- In a compressed air lubricator, a small pressure drop in the air's path draws oil up to a drip point. This part makes that drop and must give way as flow grows.
- At 50 l/min free air and 6 bar the drop must exceed 1.6 kPa, the weight of a 187 mm oil column. At 3,000 l/min the path must be open.
- Holder: a ring with a 12 mm bore, the datum for radii. Its downstream end has a notch 1.6 mm deep, with radial sides 80° apart, cut through the ring's wall at the bottom.
- Body: a 16 mm bore round the ring, and a flat shoulder that closes the notch. The throat behind it is about 12.7 mm across.
- Air can also flow backward when the line is vented.
- Mineral oil mist, 0 to 50 °C. 20,000 a year.

A fixed restriction that works at 50 l/min would choke the line at 3,000, so I use a rubber disc that bends open. NBR withstands mineral oil. The outline is the same through the whole thickness, so it is die cut from 2 mm sheet.

The disc is 11.7 mm across and leaves 0.15 mm round it in the 12 mm bore. The tab interrupts this gap, which leaves 4.3 mm². At 50 l/min and 6 bar, 0.119 l/s passes there at about 27 m/s, and ½ × 8.3 × 27² = 3.0 kPa. That is nearly twice the 1.6 kPa needed while the flap stays shut. How much its bending takes away is to be tested.

The tab widens outward to a radius of 7.8 mm, so it cannot slip out of the notch toward the bore. Being 2 mm thick in a 1.6 mm notch, it is squeezed by 20 % against the shoulder. Nothing backs the disc on either side, so it also folds for reverse flow.

The part in build123d (millimetres):

```python
"""Flow flap. Fills the holder's bore but for a hairline, so that a small flow already draws oil; it bends either way on its dovetail tab."""

from build123d import *

PLAY = 0.2  # a side, between the tab's end and the body's bore
FLAP_D = 16
FLAP_T = 2
HOLDER_BORE = 12
FLAP_GAP = 0.15
TAB = [(7.5, -9), (0, 0), (-7.5, -9)]
KEEP = Mode.INTERSECT

with BuildPart() as flap:
    with BuildSketch():
        Polygon(*TAB, align=None)
        Circle(FLAP_D / 2 - PLAY, mode=KEEP)
        Circle(HOLDER_BORE / 2 - FLAP_GAP)
    extrude(amount=FLAP_T)

result = flap.part
```
